- Job: dam the buoyancy foam in one hollow leg of a rescue buoy, and centre the battery tube while the foam is poured.
- Place: 260 mm from the leg's end face. The hull stands on its legs, so the resin rises towards this piece from below.
- Tube: 80 mm outside, on the datum axis.
- Leg's inside there, symmetric above and below; points in mm from the axis, outboard positive, about: (-85, 0), (-82, 28), (-70, 51), (-51, 69), (-2, 91), (19, 84), (38, 60), (65, 40), (89, 22), (95, 0).
- Way in: through a 144 x 160 hatch, then along the hollow shoulder and over the tube.
- Some 3.3 litres of foam form behind it. Resin must get in and air out.
- It stays in place for good. 1,600 a year.

The piece is about 180 mm each way and must pass a 144 x 160 opening, so it goes in rolled up. That calls for soft closed-cell EVA foam, 10 mm thick, cut flat on a steel-rule die.

The outline is 1.2 mm larger than the leg's inside all round. The tube's hole is 78 mm for an 80 mm tube. Both edges therefore grip and seal without any fastening, take up scatter in the moulded wall, and hold the tube central until the resin sets. The resin bonds to the tube and to this piece, but not to the hull's polyethylene, which holds the foam by its shape.

A 24 mm hole, 64 mm inboard of the axis, takes the resin and lets the air out. It lies where the leg is tallest beside the tube, and leaves 13 mm of foam between the two holes. The section is the same above and below the middle plane, so one die serves both legs: the piece is turned over for the other side.

The part in build123d (millimetres):

```python
"""Bulkhead. Dams the foam: soft sheet, cut over the leg's inside section, that is rolled up to pass the hatch. The resin goes in, and the air out, by the smaller hole.
The hull's x runs forward, with the leg's end face at 230. The piece itself is drawn about the tube's axis, which is also the jet's, with x outboard and y up as in the port leg, and its face towards the foam on z = 0."""

import functools
import math
from build123d import *

LEG_Y = 288  # jet axes from the centre line
LEG_D = 146
SEAM_X = 235  # where housing and leg meet
HULL_WALL = 4
STEP_COVER = 1.1  # the wall is thicker at the legs' steps
HULL_ACCURACY = 0.1  # modelling tolerance of its faces
ROW_STEP = 25  # between the round rows at the leg's end
HULL_NET = [
    [(347, 209, 0), (347, 212, 26), (347, 222, 48), (347, 240, 66), (347, 263, 77), (347, 288, 80), (347, 312, 74), (347, 334, 61), (347, 353, 45), (347, 369, 26), (347, 373, 0)],
    [(402, 201, 0), (402, 203, 29), (402, 216, 53), (402, 236, 71), (402, 260, 84), (402, 288, 91), (402, 311, 83), (402, 330, 61), (402, 356, 45), (402, 377, 27), (402, 381, 0)],
    [(475, 199, 0), (475, 201, 31), (475, 213, 55), (475, 234, 73), (475, 258, 89), (475, 287, 97), (477, 311, 90), (480, 326, 61), (480, 356, 43), (480, 385, 25), (480, 389, 0)],
    [(545, 196, 0), (545, 198, 31), (545, 211, 56), (545, 233, 74), (547, 256, 92), (550, 286, 101), (553, 312, 94), (557, 326, 62), (560, 355, 42), (562, 387, 24), (562, 391, 0)],
    [(587, 195, 0), (587, 197, 31), (588, 210, 56), (592, 232, 74), (599, 255, 93), (609, 285, 102), (618, 311, 94), (626, 325, 63), (630, 350, 39), (634, 379, 24), (635, 383, 0)],
    [(606, 195, 0), (607, 197, 32), (610, 210, 57), (617, 230, 77), (635, 250, 95), (660, 279, 101), (679, 308, 90), (689, 321, 62), (694, 342, 34), (701, 368, 22), (702, 372, 0)],
    [(616, 188, 0), (618, 190, 33), (624, 202, 63), (635, 220, 88), (667, 240, 98), (703, 265, 97), (738, 300, 79), (748, 312, 59), (754, 326, 25), (761, 346, 18), (763, 350, 0)],
    [(634, 172, 0), (637, 174, 35), (646, 183, 68), (661, 198, 96), (700, 221, 101), (749, 249, 92), (786, 293, 39), (795, 307, 35), (802, 318, 26), (808, 327, 14), (810, 330, 0)],
    [(655, 145, 0), (658, 147, 36), (668, 155, 70), (684, 166, 98), (730, 191, 102), (792, 230, 87), (856, 277, 46), (865, 287, 30), (867, 290, 18), (868, 292, 10), (869, 293, 0)],
    [(671, 114, 0), (674, 116, 36), (686, 123, 70), (703, 132, 99), (762, 158, 102), (824, 197, 86), (891, 244, 49), (902, 253, 36), (903, 254, 23), (904, 254, 11), (904, 255, 0)],
    [(686, 79, 0), (689, 80, 36), (701, 85, 71), (720, 91, 99), (792, 115, 102), (865, 150, 92), (936, 188, 54), (949, 196, 40), (950, 196, 27), (951, 197, 13), (951, 197, 0)],
    [(695, 40, 0), (698, 41, 36), (711, 43, 72), (731, 47, 100), (815, 60, 102), (903, 83, 96), (984, 104, 53), (998, 108, 38), (999, 109, 25), (1000, 109, 12), (1000, 109, 0)],
    [(698, 0, 0), (701, 0, 36), (714, 0, 72), (735, 0, 100), (822, 0, 102), (917, 0, 98), (1010, 0, 49), (1026, 0, 36), (1027, 0, 23), (1028, 0, 11), (1029, 0, 0)],
]
SEAM_GAP = 0.8
TUBE_D = 80
BULKHEAD_X, BULKHEAD_T = 490, 10  # it centres the battery tube in the leg
BULKHEAD_GRIP, TUBE_GRIP = 1.2, 1  # cut over size: all round, and round the tube
POUR_Y, POUR_D = 224, 24


def blend(points, t, slope=False):
    """The point, or the slope, at t of the even cubic B-spline over these control points; t counts from the second one."""
    k = min(int(t), len(points) - 4)
    s = t - k
    shares = (-3 * (1 - s) ** 2, 9 * s * s - 12 * s, -9 * s * s + 6 * s + 3, 3 * s * s) if slope else ((1 - s) ** 3, 3 * s**3 - 6 * s * s + 4, -3 * s**3 + 3 * s * s + 3 * s + 1, s**3)
    return tuple(sum(w * p[i] for w, p in zip(shares, points[k:k + 4])) / 6 for i in range(3))


@functools.cache
def hull_net():
    """The net with the round rows at the leg's end; it runs one point past both rims and past the centre line."""
    count = len(HULL_NET[0])
    step = math.pi / (count - 1)
    r = LEG_D / 2 * 3 / (2 + math.cos(step))
    rows = [[(SEAM_X + SEAM_GAP + k * ROW_STEP, LEG_Y - r * math.cos(i * step), r * math.sin(i * step)) for i in range(count)] for k in range(-1, 4)]
    rows += [*HULL_NET, [(x, -y, z) for x, y, z in HULL_NET[-2]]]
    under = lambda x, y, z: (x, y, -z)
    return [[under(*row[1]), *row, under(*row[-2])] for row in rows]


def hull_arch(t, wall):
    """Points from rim to rim at row t of the net, three to a span, a wall's thickness under the skin."""
    arch, along = ([blend(column, t, slope) for column in zip(*hull_net())] for slope in (False, True))
    spots = [i / 3 for i in range(3 * (len(arch) - 3) + 1)]
    return [Vector(blend(arch, s)) - Vector(blend(along, s)).cross(Vector(blend(arch, s, True))).normalized() * wall for s in spots]


@functools.cache
def hull_blank(wall):
    """The plain upper port quarter: one skin through three arches to a row of the net, closed at the leg's end, the centre line and the middle plane."""
    start = STEP_COVER * wall / ROW_STEP
    rows = [start, *(k / 3 for k in range(1, 3 * (len(hull_net()) - 3) + 1))]
    skin = Face.make_surface_from_array_of_points([hull_arch(t, wall) for t in rows], HULL_ACCURACY / 3, min_deg=3, max_deg=3)
    planes = (Plane.YZ.offset(SEAM_X + SEAM_GAP + STEP_COVER * wall), Plane.XZ, Plane.XY)
    (leg,), (centre,), rims = ([edge for edge in skin.edges() if plane.contains(edge @ 0.5, 0.001)] for plane in planes)
    chords = [Edge.make_line(end @ 0, end @ 1) for end in (leg, centre)]
    return Solid(Shell([skin, Face(Wire([leg, chords[0]])), Face(Wire([centre, chords[1]])), Face(Wire(rims + chords))]))


def leg_section(x, wall):
    """The upper half of the port leg's section at x, about the jet's axis, a wall's thickness under the skin."""
    cut = Plane((x, LEG_Y, 0), (0, 1, 0), (1, 0, 0))
    return cut.to_local_coords(section(hull_blank(wall), cut).face())


upper = leg_section(BULKHEAD_X + BULKHEAD_T / 2, HULL_WALL - BULKHEAD_GRIP)
with BuildPart() as bulkhead:
    with BuildSketch():
        add(upper)
        mirror(about=Plane.XZ)
        Circle(TUBE_D / 2 - TUBE_GRIP, mode=Mode.SUBTRACT)
        with Locations((POUR_Y - LEG_Y, 0)):
            Circle(POUR_D / 2, mode=Mode.SUBTRACT)
    extrude(amount=BULKHEAD_T)

result = bulkhead.part
```
